Upper shell of a sealed, floating electronics housing; 12 a year. Sun, rain and spray. Datum: housing axis, deck top; mm.

- Bonds into a flange ring at z 8 to 16: bore radius 130.4, with three flats 36 wide at 129.15, at 0°, 125° and 235°.
- Enters the hull's mouth, radius 127, top at z 7.5.
- Top at z 120. M12 fittings at (0, 0), (±28, ±28), (−107, ±17), (107, ±20); shortest stud 10, seal 1.2, nut 4.
- Hood: M4 at x −30 and 50, y ±56.
- Roof supports: faces falling 45° from y ±66 at the top; M4 at x 0 and ±74, 12 and 36 down the slope.
- Handles at both X ends: radius 132, M4 at ±27.5°, z 57.5 and 68.5; 165 N upward on one.
- Tray below: M4 at (±74, ±52), seat z 76.
- No screw may pierce the skin.

At twelve a year I print this shell in ASA, which stands sunlight, and seal it with epoxy. It prints on its flat top: the shoulders rise at 45°, so they need no supports.

Side walls are 2.4 mm. Top and shoulders are 4 mm, which the shortest fitting allows: 1.2 of seal, 4 of plate and 4 of nut take 9.2 of its 10 mm stud.

Every M4 screw goes into a heat-set insert in a blind hole 7 mm deep, backed by a boss or rib. The hood's bosses reach 13 mm below the top face because their holes end in a cone, which prints without a bridge. Behind the handle feet the wall grows by 3 mm to spread the lift.

The foot is a seat of 130 mm radius with three unevenly spaced flats, so the flange centres on it and fits one way round only. Below it a lip of 126.2 mm radius enters the hull's mouth with 0.8 mm of play and pilots the lid.

CAD program (CadQuery, mm):

```python
"""Lid. The dry half of the housing; Z = 0 is the deck's top, as for the hull."""

from math import cos, radians, sin, tan
import cadquery as cq

CLEAR = {3: 3.4, 4: 4.5, 5: 5.5, 12: 12.4, 16: 16.4}
INSERT_HOLE = {3: 4, 4: 5.6, 5: 6.4}
INSERT_DEPTH = {3: 7, 4: 7}
LEAD_IN = 0.6
HOUSING_R = 132
FLANGE_R = 155
FLANGE_T = 8
WALL, PLATE = 2.4, 4  # side walls; shoulders and lid top
SEAT_R = 130
SEAT_H = 7.5
MOUTH_R = 127
FLAT_AT = 129
FLAT_W = 42
FLAT_ANGLES = (0, 125, 235)
LIP_H, LIP_T, LIP_PLAY = 5, 2.5, 0.8
LID_Z, RIDGE_HALF, SHOULDER = 120, 66, 45  # the shoulders carry the roof supports
BOSS_D, BOSS_H = 12, 10  # blind bosses: no screw pierces the skin
LUG_BOSS_H = 13
END_PORT_X, END_PORT_Y, FITTING_Y = 107, 17, 20
PANEL_PORT = 28  # four glands on a square under the hood
ANTENNA_AT, BEACON_AT = (-END_PORT_X, -END_PORT_Y), (-END_PORT_X, END_PORT_Y)
SWITCH_AT, VENT_AT, RECEIVER_AT = (END_PORT_X, -FITTING_Y), (END_PORT_X, FITTING_Y), (0, 0)
PANEL_PORTS = [(end * PANEL_PORT, side * PANEL_PORT) for side in (-1, 1) for end in (-1, 1)]
LID_PORTS = [ANTENNA_AT, BEACON_AT, *PANEL_PORTS, SWITCH_AT, VENT_AT, RECEIVER_AT]
HANDLE_H = 22
HANDLE_Z = 63
HANDLE_FOOT_ARC, HANDLE_SCREW_ANGLE = (18, 32), 27.5
HANDLE_SCREW_RISE = 5.5
HANDLE_PAD = 3
LUG_XS = (-30, 50)
LUG_Y = 56
RAFTER_X = 74
RAFTER_SCREWS = (12, 36)
TRAY_T = 4
TRAY_Z = 72
TRAY_SCREW_Y = 52


def around(tool, angles):
    """Copies of a tool, turned about Z to each of the angles."""
    copies = cq.Workplane()
    for a in angles:
        copies = copies.add(tool.rotate((0, 0, 0), (0, 0, 1), a))
    return copies


def turned(points):
    """A solid of revolution from a half section through (radius, z) points."""
    return cq.Workplane("XZ").polyline(points).close().revolve(360, (0, 0, 0), (0, 1, 0))


def upright(spots, z, diameter, height):
    """Upright cylinders that start at z; a negative height hangs them."""
    return cq.Workplane("XY", origin=(0, 0, z)).pushPoints(spots).circle(diameter / 2).extrude(height)


def sector(inner, outer, start, end, z):
    """A part of a ring between two angles."""
    def at(radius, angle):
        return radius * cos(radians(angle)), radius * sin(radians(angle))

    middle = (start + end) / 2
    return (
        cq.Workplane("XY", origin=(0, 0, z))
        .moveTo(*at(inner, start))
        .lineTo(*at(outer, start))
        .threePointArc(at(outer, middle), at(outer, end))
        .lineTo(*at(inner, end))
        .threePointArc(at(inner, middle), at(inner, start))
        .close()
    )


SHOULDER_PLANE = cq.Plane(
    origin=(0, -RIDGE_HALF, LID_Z),
    xDir=(1, 0, 0),
    normal=(0, -sin(radians(SHOULDER)), cos(radians(SHOULDER))),
)
RAFTER_SPOTS = [(x, 0) for x in (-RAFTER_X, 0, RAFTER_X)]
SHOULDER_SPOTS = [(x, -down) for x, _ in RAFTER_SPOTS for down in RAFTER_SCREWS]
HANDLE_ANGLES = [half + side * HANDLE_SCREW_ANGLE for half in (0, 180) for side in (-1, 1)]
LUG_SPOTS = [(x, side * LUG_Y) for x in LUG_XS for side in (-1, 1)]
TRAY_SPOTS = [(end * RAFTER_X, side * TRAY_SCREW_Y) for end in (-1, 1) for side in (-1, 1)]


def seat_flats(ledge, toward):
    """What the three flats take off a seat that runs up (1) or down (-1) from its ledge."""
    end = ledge + toward * SEAT_H
    flat = (
        cq.Workplane("XZ")
        .polyline([(FLAT_AT, ledge), (HOUSING_R, ledge), (HOUSING_R, end), (FLAT_AT - LEAD_IN, end), (FLAT_AT, end - toward * LEAD_IN)])
        .close()
        .extrude(FLAT_W / 2, both=True)
    )
    return around(flat, FLAT_ANGLES)


def under_roof(inset):
    """All that lies under the lid's flat top and its two shoulders."""
    half, drop = RIDGE_HALF - inset * tan(radians(SHOULDER / 2)), LID_Z - inset + LIP_H
    run = drop / tan(radians(SHOULDER))
    return (
        cq.Workplane("YZ")
        .polyline([(-half - run, -LIP_H), (half + run, -LIP_H), (half, LID_Z - inset), (-half, LID_Z - inset)])
        .close()
        .extrude(FLANGE_R + 1, both=True)
    )


inside, lip = HOUSING_R - WALL, MOUTH_R - LIP_PLAY
ledge, foot = 2 * FLANGE_T, FLANGE_T - LIP_H
seat, flats = ledge - SEAT_H, seat_flats(ledge, -1)

# a rib behind each roof support, from the top to 66 down the slope; the middle two end short of the wall
ribs = cq.Workplane(SHOULDER_PLANE).pushPoints(RAFTER_SPOTS).rect(BOSS_D, HOUSING_R).extrude(-BOSS_H)
handle_boss = (
    cq.Workplane("XY")
    .box(BOSS_H, BOSS_D, LID_Z, centered=(False, True, False))
    .translate((HOUSING_R - BOSS_H, 0, HANDLE_Z - HANDLE_H))
)
room = (
    turned([(0, 0), (lip - LIP_T, 0), (lip - LIP_T, ledge - 4), (inside, ledge + 4), (inside, LID_Z), (0, LID_Z)])
    .intersect(under_roof(PLATE))
    .cut(upright(LUG_SPOTS, LID_Z, BOSS_D, -LUG_BOSS_H))
    .cut(upright(TRAY_SPOTS, TRAY_Z + TRAY_T, BOSS_D + 1, LID_Z))  # the tray hangs on these
    .cut(around(ribs, (0, 180)))
    .cut(around(handle_boss, HANDLE_ANGLES))
)
# the wall is thicker behind the handles' feet
start, end = HANDLE_FOOT_ARC[0] - 2, HANDLE_FOOT_ARC[1] + 2
for a, b in ((start, end), (-end, -start)):
    pad = sector(inside - HANDLE_PAD, FLANGE_R, a, b, ledge).extrude(LID_Z)
    room = room.cut(around(pad, (0, 180)))

lid = (
    turned([(0, foot), (lip - LEAD_IN, foot), (lip, foot + LEAD_IN), (lip, seat), (SEAT_R - LEAD_IN, seat),
            (SEAT_R, seat + LEAD_IN), (SEAT_R, ledge), (HOUSING_R, ledge),
            (HOUSING_R, LID_Z - 1.5), (HOUSING_R - 1.5, LID_Z), (0, LID_Z)])
    .intersect(under_roof(0))
    .cut(room)
    .cut(flats)
    .cut(upright(LID_PORTS, LID_Z, CLEAR[12], -PLATE))
)

insert_r, insert_depth = INSERT_HOLE[4] / 2, INSERT_DEPTH[4]
shoulder_holes = cq.Workplane(SHOULDER_PLANE).pushPoints(SHOULDER_SPOTS).circle(insert_r).extrude(-insert_depth)
handle_holes = (
    cq.Workplane("YZ", origin=(HOUSING_R, 0, HANDLE_Z))
    .pushPoints([(0, -HANDLE_SCREW_RISE), (0, HANDLE_SCREW_RISE)])
    .circle(insert_r)
    .extrude(-insert_depth)
)
lid = (
    lid.cut(around(shoulder_holes, (0, 180)))
    .cut(around(handle_holes, HANDLE_ANGLES))
    .cut(upright(TRAY_SPOTS, TRAY_Z + TRAY_T, INSERT_HOLE[4], insert_depth))
)
# pointed, as the lid is printed on its top
lug_hole = turned([(0, 0), (insert_r, 0), (insert_r, -insert_depth), (0, -insert_depth - insert_r)])
for x, y in LUG_SPOTS:
    lid = lid.cut(lug_hole.translate((x, y, LID_Z)))

result = lid
```
